In a fibre-optic plug, aramid yarn must be clamped on a grooved brass post, 2.7 mm across, that stands 4.7 mm out of the plug's plastic body; the clamp carries a 67 N pull. Measured from the body's end face, the 1.8 mm cord jacket starts at 4.7 mm and must stay loose enough for the buffer inside it to slide, while a shrink tube grips the jacket further back and has to be anchored to this part, where its wall is 0.25 mm thick. A boot surrounds it all with a 3.8 mm bore to 8.7 mm, narrowing to 3 mm at 10.7 mm; a million a year are fitted after the cord has been threaded through.

Yarn and jacket must first pass through freely, and the clamp must then keep its shape. That suits a ductile metal tube: brass C260, cold formed from wire as a round stepped blank and closed at assembly in a stepped die.

Over the post it becomes a hexagon 3.25 mm across flats and 4.5 mm long. Its corners measure 3.75 mm, which just clears the boot's 3.8 mm bore.

Behind the post the sleeve narrows to a neck with a 1.9 mm bore. This leaves 0.05 mm a side round the jacket, because a squeeze there would clamp the buffer. The jacket is held by the shrink tube instead. The neck is 2.55 mm across outside and ends in a bell mouth of 2.8 mm, behind which the tube hooks. The flare also opens the bore to 2.2 mm, so the jacket does not bend over a sharp edge.

The part in OpenSCAD (millimetres):

```openscad
// Crimp sleeve. As crimped in a stepped die: a hexagon on the post, a neck round the jacket, and a bell mouth left open for the shrink tube.
//
// x runs back along the plug's axis from its nose; the body's end face is at x = 22.3.

$fn = 96;
eps = 0.01;

POST_D = 2.7;
POST_END = 27;
CRIMP_AF = 3.25;
CRIMP_X = 22.5;
NECK_X = 27.8;
NECK_END = 31;
SLEEVE_END = 31.5;
// the neck clears the jacket, so that the buffer slides in it
NECK_D = 2.55;
NECK_BORE = 1.9;
BELL_D = 2.8;
BELL_BORE = 2.2;

// A round boss or bore on the plug's axis, through [x, diameter] stations.
// The half-facet turn keeps its corners off the middles of the hexagon's flats.
module turned(stations) {
    profile = [for (s = stations) [s[1] / 2, s[0]]];
    rotate([90, 0, 90])
        rotate(180 / $fn)
            rotate_extrude()
                polygon(concat(
                    [[0, stations[0][0]]],
                    profile,
                    [[0, stations[len(stations) - 1][0]]]
                ));
}

module neck() {
    turned([
        [POST_END - eps, POST_D], // rooted inside the hexagon
        [POST_END, CRIMP_AF],
        [NECK_X, NECK_D],
        [NECK_END, NECK_D],
        [SLEEVE_END, BELL_D]
    ]);
}

module bore() {
    turned([
        [CRIMP_X - eps, POST_D],
        [POST_END, POST_D],
        [NECK_X, NECK_BORE],
        [NECK_END, NECK_BORE],
        [SLEEVE_END, BELL_BORE],
        [SLEEVE_END + eps, BELL_BORE]
    ]);
}

module sleeve() {
    difference() {
        union() {
            translate([CRIMP_X, 0, 0])
                rotate([90, 0, 90])
                    linear_extrude(POST_END - CRIMP_X)
                        circle(d = CRIMP_AF / cos(30), $fn = 6);
            neck();
        }
        bore();
    }
}

sleeve();
```
